Smoke from burning mugwort enters a filter can from above. The can needs a lid that carries the hose connection and comes off by hand when the filters are changed.

- The can is 150 mm across outside and 147 inside.
- A foam gasket, 140 to 156 mm across, is glued under the lid. It is 6 mm thick when free and should be squeezed to 4.
- The can's floor stands on a second gasket of the same size, which the lid presses through the can. It should be squeezed to 4 as well.
- Two posts with M5 threads stand opposite each other, 86 mm from the can's axis. Their ends are 4 mm above the can's rim when both gaskets are squeezed to 4, and M5 thumb screws go into them.
- The hose spigot, a stainless tube 20 mm across, is welded in on the can's axis.
- Suction in the can is up to 1200 Pa.
- Tar and damp smoke reach the underside.
- The cart's side plates are 114 mm from the axis.
- 400 a year.

The posts' ends already stand where the two gaskets together are squeezed by a third, from 12 mm to 8. A flat lid that lands on them sets that sum by itself, however hard the thumb screws are turned. How the gaskets share it is still open: the can's rim, 1.5 mm wide, tends to sink deeper into the upper one than the broad floor into the lower one. Both are to be measured on the first can.

So the lid is one flat disc, 158 mm across, which covers the gasket with 1 mm to spare. Two ears of 10 mm radius reach out to the posts, each with a 5.5 mm hole. The centre hole is 20.2 mm, a close fit that holds the spigot for welding.

The suction's load is small: 1200 Pa on a 147 mm circle is 20 N, and it pulls the lid onto its gasket. The squeezed foam pushes back harder. At 0.1 MPa over its whole face of 3700 mm², of which the rim presses only a part, that would be 370 N, or 185 N on each ear. An ear joins the disc over a width of 13.7 mm, 7.3 mm inside its screw. In 3 mm sheet that makes 66 MPa, and 304 yields at about 210. I take 3 mm sheet.

Stainless 304 stands the tar and welds to the spigot without a coating that would burn off. Laser cutting gives the whole outline with no tool, and tumbling takes the edges off for bare hands.

The part in CadQuery (millimetres):

```python
"""Filter lid."""

import math
import cadquery as cq

CLEAR = {2.5: 2.7, 3: 3.4, 4: 4.5, 5: 5.5, 6: 6.6, 8: 9}
SPIGOT_D = 20
CAN_D = 150
CAN_PLATE = 3
CAN_POST_R = 86
CAN_POST_ANGLES = (60, 240, 330)


def polar(r, angle):
    return r * math.cos(math.radians(angle)), r * math.sin(math.radians(angle))


CAN_POSTS = [polar(CAN_POST_R, a) for a in CAN_POST_ANGLES]
bore = SPIGOT_D + 0.2
posts = CAN_POSTS[:2]

plate = (
    cq.Workplane("XY")
    .circle(CAN_D / 2 + 4)
    .circle(bore / 2)
    .extrude(CAN_PLATE)
    .pushPoints(posts)
    .circle(10)
    .extrude(CAN_PLATE)
    .pushPoints(posts)
    .circle(CLEAR[5] / 2)
    .cutThruAll()
)

result = plate
```
